- Driven by air, it works the six 8 mm balls of a tool changer's lock.
- Datum: lock axis in the coupling face, Z toward the tool. Travel 6 mm.
- Cylinder: 32 mm bore, floor at Z −22, front stop face at Z −8.5. Rod guide: 19 mm bore up to Z 13.5.
- Ball centres stay at Z 7. At 90, 210 and 330° they must be at least 12.9 mm off the axis with the piston forward, 11 mm at most when back. At 30, 150 and 270°: 11 mm at most forward, at least 13 mm back.
- A load on the balls must not drive it back to release without air.
- Spring: 15.5 mm outside, from Z −23 to −1.5 when forward.
- A 2 mm pin, running in a hole at X 12.1, stops rotation.
- O-rings: 29 x 1.5 and 16 x 1.5. Air enters at Z −8.9 and −20.9.
- Up to 563 N of air force, a million strokes; 1,000 a year.

Hard balls roll on this piece a million times, so it is 16MnCr5 with a case-hardened cam. Head, hollow rod and cam are turned as one, which leaves no joint to loosen.

Each lock track has a 35° lead, a 1 mm land at 8.8 mm radius and a 15° taper. The taper multiplies the piston's force 3.7 times before friction. On the land a ball has no slope to push on, so load alone cannot open the lock. Land and taper form a groove of 5 mm radius, narrowing to 4.5 mm along the taper, which cradles the ball and lowers its contact pressure.

Between them, three recesses with 45° ramps let the other balls sink to 10.7 mm, then drive them out to 13.1 mm.

A 21.5 mm hub, 1 mm high, meets the front stop and leaves a gap for the release air. A 29 mm heel does the same behind. Both O-rings sit in grooves that squeeze them 11%. The spring's 16 mm bore ends 1 mm behind the rod seal's groove. The pin's seat is reamed to 1.99 mm for a press fit.

CAD program (OpenSCAD, mm):

```openscad
// Piston. Head, hollow rod and cam in one piece, where it stands when locked. Forward, the cam wedges three balls out to lock;
// drawn back, it lets them in, and its lobes then drive out the other three, which lift the tool off.

$fn = 96;
eps = 0.01;

EDGE = 0.3;                                  // edge break and small lead-in
LEAD = 0.5;                                  // lead-in of seats and threads
BOSS_H = 13.5;
GUIDE_D = 19;
RUN_PLAY = 0.08;
SPIGOT_END = -8.5;                           // pilot and piston stop
BALL_D = 8;
LOCK_ANGLES = [90, 210, 330];
PUSH_ANGLES = [30, 150, 270];
CAM_D = 18.5;                                // thinner than the rod, so that its edges clear the seal's bore
CAM_L = 10.5;
CAM_EDGE = 0.1;
CAM_Z = BOSS_H - CAM_L;                      // its root, locked
CAM_HOLE_D = 9;
CAM_HOLE_DEPTH = 8;
CAM_HOLE_EDGE = 0.2;
CAM_HOLE_R = 0.6;
NOTCH_W = 8.4;
NOTCH_R = 2;
NOTCH_FLOOR = 6;
LEAD_ANGLE = 35;                             // lock track: lead, land, clamping taper
CLAMP_ANGLE = 15;
LAND_R = 8.8;                                // the land holds the tool without air
LAND_START = 5;
LAND_END = 6;
TRACK_D = 10;                                // land and taper are a groove that cradles the ball
TAPER_L = 1.8;
TRACK_FORM = [[TRACK_D, BOSS_H + eps], [TRACK_D, BOSS_H - LAND_END],
              [TRACK_D - 2 * TAPER_L * tan(CLAMP_ANGLE), BOSS_H - LAND_END - TAPER_L]];
NOTCH_DEPTH = LAND_START - (LAND_R - NOTCH_FLOOR) / tan(LEAD_ANGLE);
LOBE_R = 9.1;                                // crest of each lobe
LOBE_T = 0.3;
PUSH_ANGLE = 45;                             // push-off ramp and round recess behind it
PUSH_FLOOR = 6.7;
RECESS_D = 12;
RAMP_FOOT = LOBE_T + (LOBE_R - PUSH_FLOOR) / tan(PUSH_ANGLE);
BORE_D = 32;
PISTON_T = 6.5;
STOP_D = 21.5;                               // hub that meets the holder and lets the release air onto the head
STOP_H = 1;
HEAD_Z = SPIGOT_END - STOP_H;                // front of the piston's head, locked
PISTON_GROOVE_D = 29.32;
ROD_GROOVE_D = 16.32;
GROOVE_W = 2.2;
GROOVE_LAND = 1.3;
PISTON_SEAL_Z = HEAD_Z - GROOVE_LAND - GROOVE_W / 2;
ROD_SEAL_Z = CAM_Z - GROOVE_LAND - GROOVE_W / 2;
PISTON_HEEL_D = 29;                          // lets the clamp air in behind the piston
PISTON_HEEL_L = 1.1;
ROOT_R = 0.5;                                // at the foot of the rod and of its bore
SPRING_BORE_D = 16;
SPRING_TOP = -1.5;
GUIDE_PIN_X = 12.1;
GUIDE_PIN_D = 2;
GUIDE_PIN_PRESS = 0.01;

rod = GUIDE_D - RUN_PLAY;
head = BORE_D - RUN_PLAY;
back = HEAD_Z - PISTON_T;
seat = GUIDE_PIN_D - GUIDE_PIN_PRESS;


// A round piece or hole along Z, from (diameter, z) corners, closed along the axis.
module turned(corners) {
    rotate_extrude()
        polygon([
            [0, corners[0][1]],
            for (c = corners) [c[0] / 2, c[1]],
            [0, corners[len(corners) - 1][1]]
        ]);
}

// The (diameter, z) corners of an O-ring's groove about z, front to back.
function seal_groove(d, root_d, z) =
    let (front = z + GROOVE_W / 2, back = z - GROOVE_W / 2)
    [[d, front], [root_d, front], [root_d, back], [d, back]];

// The (diameter, z) points of a fillet from a wall of diameter d to a floor at z.
// The signs of out and up tell on which side of the corner it lies.
function root_fillet(d, z, out, up) =
    [for (t = [0:5:90]) [d + 2 * out * (1 - cos(t)), z + up * (1 - sin(t))]];

// Cam; behind it the rod, its stop hub and the head, with a groove for each seal
module body() {
    turned([
        [CAM_D - 2 * CAM_EDGE, BOSS_H],
        [CAM_D, BOSS_H - CAM_EDGE],
        [CAM_D, CAM_Z],
        [rod, CAM_Z - LEAD],
        each seal_groove(rod, ROD_GROOVE_D, ROD_SEAL_Z),
        each root_fillet(rod, SPIGOT_END, ROOT_R, ROOT_R),
        [STOP_D, SPIGOT_END],
        [STOP_D, HEAD_Z],
        [head - 2 * EDGE, HEAD_Z],
        [head, HEAD_Z - EDGE],
        each seal_groove(head, PISTON_GROOVE_D, PISTON_SEAL_Z),
        [head, back + PISTON_HEEL_L + EDGE],
        [head - 2 * EDGE, back + PISTON_HEEL_L],
        [PISTON_HEEL_D, back + PISTON_HEEL_L],
        [PISTON_HEEL_D, back]
    ]);
}

module cam_hole() {
    turned([
        [CAM_HOLE_D + 2 * CAM_HOLE_EDGE, BOSS_H + eps],
        [CAM_HOLE_D + 2 * CAM_HOLE_EDGE, BOSS_H],
        [CAM_HOLE_D, BOSS_H - CAM_HOLE_EDGE],
        each root_fillet(CAM_HOLE_D, BOSS_H - CAM_HOLE_DEPTH, -CAM_HOLE_R, CAM_HOLE_R)
    ]);
}

module spring_bore() {
    turned([
        [SPRING_BORE_D + 2 * LEAD, back - eps],
        [SPRING_BORE_D + 2 * LEAD, back],
        [SPRING_BORE_D, back + LEAD],
        each root_fillet(SPRING_BORE_D, SPRING_TOP, -ROOT_R, -ROOT_R)
    ]);
}

module notch_section() {
    translate([NOTCH_FLOOR, -NOTCH_W / 2])
        offset(r = NOTCH_R) offset(delta = -NOTCH_R)
            square(NOTCH_W);
}

module lock_track() {
    // A notch in the end, whose floor runs straight and then climbs as the lead
    translate([0, 0, BOSS_H - NOTCH_DEPTH])
        hull() {
            linear_extrude(NOTCH_DEPTH + eps) notch_section();
            translate([CAM_L * sin(LEAD_ANGLE), 0, -CAM_L * cos(LEAD_ANGLE)])
                linear_extrude(eps) notch_section();
        }

    // Its land and clamping taper
    translate([LAND_R + TRACK_D / 2, 0, 0])
        turned(TRACK_FORM);
}

// The crest of each lobe; behind it the ramp and the recess
module push_track() {
    translate([PUSH_FLOOR + RECESS_D / 2, 0, 0])
        turned([
            [RECESS_D - 2 * RAMP_FOOT * tan(PUSH_ANGLE), BOSS_H],
            [RECESS_D, BOSS_H - RAMP_FOOT],
            [RECESS_D, CAM_Z]
        ]);
    translate([LOBE_R, -BALL_D / 2, BOSS_H - RAMP_FOOT])
        cube([BALL_D, BALL_D, RAMP_FOOT + eps]);
}

// Seat of the guide pin, reamed through the head from its back
module guide_pin_seat() {
    translate([GUIDE_PIN_X, 0, 0])
        turned([
            [seat + 2 * EDGE, back - eps],
            [seat + 2 * EDGE, back],
            [seat, back + EDGE],
            [seat, HEAD_Z + eps]
        ]);
}

difference() {
    body();
    cam_hole();
    spring_bore();
    for (a = LOCK_ANGLES) rotate([0, 0, a]) lock_track();
    for (a = PUSH_ANGLES) rotate([0, 0, a]) push_track();
    guide_pin_seat();
}
```
